This link joins the elbow of a printer's middle leg to the print head's platform, and it alone passes the head's weight on to the upper link: 8 N along its hinge axes, across the link. With the datum on the elbow's axis, in the face toward the upper link, that link turns 0.5 mm above the face on an M5 screw, held in a steel bush with an 8 mm shank and a 14 mm flange, 8.96 mm long from flange to end, with a 0.5 mm thick, 14 mm wide shim round that end and a 15 mm washer against it; at x 150, on a parallel axis, two 5 × 16 × 5 mm bearings turn on the platform's axle, whose seat lies at z −12.5 and needs 0.5 mm of clearance. Head cables hang below in clips screwed on at x 24 and 80; the controller levels out steady sag, the room is indoors, and two links are made a year.

The load bends the link across its thickness, so I use all the 12 mm that the wrist's clearance allows. It is printed flat in PETG, with the layers running the length of the arm.

The eyes are 25 mm across, which leaves 4.5 mm round each 16 mm bearing. Between them the link narrows to a 16 mm waist, blended with 80 mm radii. At the elbow's hole, 8 × 150 = 1.2 N m gives about 5 MPa. Strength is ample; stiffness is not. As a cantilever of waist width throughout, it would sag 2 mm, which levelling has to absorb.

Printed holes are too rough for bearings, so both seats are milled, to 15.92 mm for a press fit, against a 2 mm shoulder between them. The bush's hole is machined too. The recess under it is 3.5 mm deep: the 0.5 mm shim, chosen at assembly, lies on its floor and stands 0.04 mm proud of the 8.96 mm long bush, so that the washer, 3 mm down, squeezes the plastic through the shim before it meets the bush's end.

Two pilot holes, 8.4 mm deep, take the clips' screws.

The part in FreeCAD (millimetres):

```python
"""Middle forearm."""

import math
import FreeCAD as App
import Part
from FreeCAD import Vector

TAP_PILOT = 2.5
LEAD_IN = 0.4
MID_FORE_L = 150
LINK_W, LINK_T = 25, 12
MID_WAIST_W, WAIST_AT, WAIST_BLEND = 16, 0.39, 80
BEARING_D = 16
BEARING_T = 5
SEAT_D, SHOULDER_D = BEARING_D - 0.08, 14
SHIM_T = 0.5
BOSS_T = 9
BUSH_D = 8
FLANGE_D = 14
FLANGE_T = 1.5
BUSH_SEAT = BUSH_D - 0.08
WASHER_D = 15
FLANGE_SEAT, WASHER_SEAT = FLANGE_D + 0.5, WASHER_D + 0.5  # spot faces
CLIP_AT = (24, 80)
CLIP_DEEP = 8.4


def bore(d, z0, z1, x=0):
    return Part.makeCylinder(d / 2, z1 - z0, Vector(x, 0, z0))


def funnel(mouth, d, z, way, x=0):
    """A 90 degree countersink from the face at z, which looks along way."""
    deep = (mouth - d) / 2
    return Part.makeCone(mouth / 2, d / 2, deep, Vector(x, 0, z), Vector(0, 0, -way))


def bush_seat(behind=0):
    """A reamed hole between two spot faces; the washer's is sunk through what stands so far behind the boss."""
    return [
        bore(BUSH_SEAT, -BOSS_T, 0),
        bore(FLANGE_SEAT, -FLANGE_T, 0),
        funnel(BUSH_SEAT + 2 * LEAD_IN, BUSH_SEAT - 1, -FLANGE_T, 1),
        bore(WASHER_SEAT, -BOSS_T - behind, SHIM_T - BOSS_T),
    ]


def bearing_eye(x):  # two 625 bearings against a shoulder
    return [
        bore(SHOULDER_D, -LINK_T, 0, x),
        bore(SEAT_D, -BEARING_T, 0, x),
        funnel(SEAT_D + 2 * LEAD_IN, SEAT_D - 1, 0, 1, x),
        bore(SEAT_D, -LINK_T, BEARING_T - LINK_T, x),
        funnel(SEAT_D + 2 * LEAD_IN, SEAT_D - 1, -LINK_T, -1, x),
    ]


def waist(length, width):
    """Where a forearm's flank reaches its waist, and the angle round the eye at which it sets out."""
    corner = Vector(round(WAIST_AT * length), width / 2, 0)
    return corner, math.atan2(corner.y, corner.x) + math.acos(LINK_W / 2 / corner.Length)


length = MID_FORE_L
width = MID_WAIST_W
clips = CLIP_AT

r, (corner, turn) = LINK_W / 2, waist(length, width)
slope = math.pi / 2 - turn
trim = WAIST_BLEND * math.tan(slope / 2)  # from the corner to the ends of its blend
flank = [
    (r * math.cos(turn), r * math.sin(turn)),
    (corner.x - trim * math.cos(slope), corner.y + trim * math.sin(slope)),
    (corner.x + trim - WAIST_BLEND * math.sin(slope / 2),
     corner.y + WAIST_BLEND * (1 - math.cos(slope / 2))),
    (corner.x + trim, corner.y),
]
flank += [(length - x, y) for x, y in flank[::-1]]
under = [(x, -y) for x, y in flank]

edges = []
for side, tip, end in ((flank, length + r, under[-1]), (under[::-1], -r, flank[0])):
    p = [Vector(x, y, 0) for x, y in side]
    edges += [
        Part.LineSegment(p[0], p[1]).toShape(),
        Part.Arc(p[1], p[2], p[3]).toShape(),
        Part.LineSegment(p[3], p[4]).toShape(),
        Part.Arc(p[4], p[5], p[6]).toShape(),
        Part.LineSegment(p[6], p[7]).toShape(),
        Part.Arc(p[7], Vector(tip, 0, 0), Vector(end[0], end[1], 0)).toShape(),
    ]

profile = Part.Face(Part.Wire(edges))
link = profile.extrude(Vector(0, 0, -LINK_T))
link = link.makeChamfer(LEAD_IN, [e for e in link.Edges if e.BoundBox.ZLength < 0.01])

cutters = bush_seat(behind=LINK_T - BOSS_T) + bearing_eye(length)
for x in clips:
    cutters.append(bore(TAP_PILOT, -LINK_T, CLIP_DEEP - LINK_T, x))
for cutter in cutters:
    link = link.cut(cutter)

result = link.removeSplitter()
Part.show(result)
```
